- Transfers an air cylinder's force from its rod clevis to a sliding bar. The clevis pin is level and crosses the direction of travel.
- Datum: the pin's centre.
- Clevis: ISO 8140, 12 mm gap, 12 mm pin, 24 mm square. Its nose reaches 14 mm past the pin, and the gap's floor lies 24 mm behind it.
- Bar: top face 14 mm below the pin, from 28 mm beyond the pin to 16 mm on the cylinder's side. M6 threads lie 22 mm beyond the pin, 15 mm either side of the axis.
- A rack passes 30 mm to one side.
- Force: 754 N pushing, 633 N pulling.
- Needed: 20 a year.

A tongue has to enter the clevis while its fixings stay outside, so the block is a T seen from above. It is milled from 6061-T6, and the hard-anodised eye stands up to the pin.

The tongue is 11.8 mm thick for the 12 mm gap and ends 12 mm past the pin, halfway to the gap's floor. The eye is reamed 12.1 mm, leaving about 6 mm of metal at the end: the 633 N pull over two such sections is under 5 MPa.

The crossbar is 46 x 12 mm and stands 2 mm clear of the clevis nose. At 23 mm half width it also clears the rack by 7 mm. Two M6 screws go down through its full 26 mm height.

Pushing tips the block about its far edge, only 6 mm from the screws: 754 × 14 / 6 = 1,760 N, or 880 N each, which M6 carries easily.

CAD program (FreeCAD, mm):

```python
"""Eye block. Stands on the front bar; the clevis pin's axis is y."""

import FreeCAD as App
import Part
from FreeCAD import Vector

ROW_PITCH, ROW_STEP = 185, 35  # open pitch
ROW_X = [-50 + k * ROW_PITCH for k in (-1, 0, 1)]
BAR_W = 44
BAR_T = 10
BAR_Z = 76
BAR_TOP = BAR_Z + BAR_T
DRIVE_Z = 100
YOKE_T = 13
YOKE_X = ROW_X[2] - BAR_W / 2
CLEVIS_GAP = 12
CLEVIS_PIN = 12
CLEVIS_REACH = 48
EYE_T, EYE_W, EYE_TOP, EYE_SCREW_Y = 12, 46, 112, 15
ROWS = dict(stroke=2 * ROW_STEP, body=175, reach=30)
ROWS_X = YOKE_X - YOKE_T - ROWS["body"]
CLEVIS_X = ROWS_X - ROWS["reach"] - ROWS["stroke"] - 6
UP = Vector(0, 0, 1)
RIGHT = Vector(0, 1, 0)
SIDES = (-1, 1)
CLEAR = {4: 4.5, 5: 5.5, 6: 6.6, 8: 9, 10: 11}


def drill(shape, way, points, d, depth):
    for p in points:
        shape = shape.cut(Part.makeCylinder(d / 2, depth, p, way * -1))
    return shape


def sink(shape, way, points, d, mouth):
    """A 90 degree cone from mouth down to d."""
    for p in points:
        shape = shape.cut(Part.makeCone(mouth / 2, d / 2, (mouth - d) / 2, p, way * -1))
    return shape


def seat(shape, way, points, d, depth, lead=0.5):
    shape = drill(shape, way, points, d, depth)
    return sink(shape, way, points, d, d + 2 * lead)


back, low, high = ROW_X[0] - BAR_W / 2 - (CLEVIS_X - CLEVIS_REACH), BAR_TOP - DRIVE_Z, EYE_TOP - DRIVE_Z
tongue, face = CLEVIS_GAP / 2 - 0.1, back + EYE_T
corners = [(back, -EYE_W / 2), (face, -EYE_W / 2), (face, -tongue), (12, -tongue), (12, tongue), (face, tongue), (face, EYE_W / 2), (back, EYE_W / 2)]
outline = Part.makePolygon([Vector(x, y, low) for x, y in corners + corners[:1]])
block = Part.Face(outline).extrude(Vector(0, 0, high - low))
block = seat(block, RIGHT, [Vector(0, tongue, 0)], CLEVIS_PIN + 0.1, 2 * tongue, 0.3)
block = drill(block, UP, [Vector(back + EYE_T / 2, s * EYE_SCREW_Y, high) for s in SIDES], CLEAR[6], high - low)

result = block
Part.show(result)
```
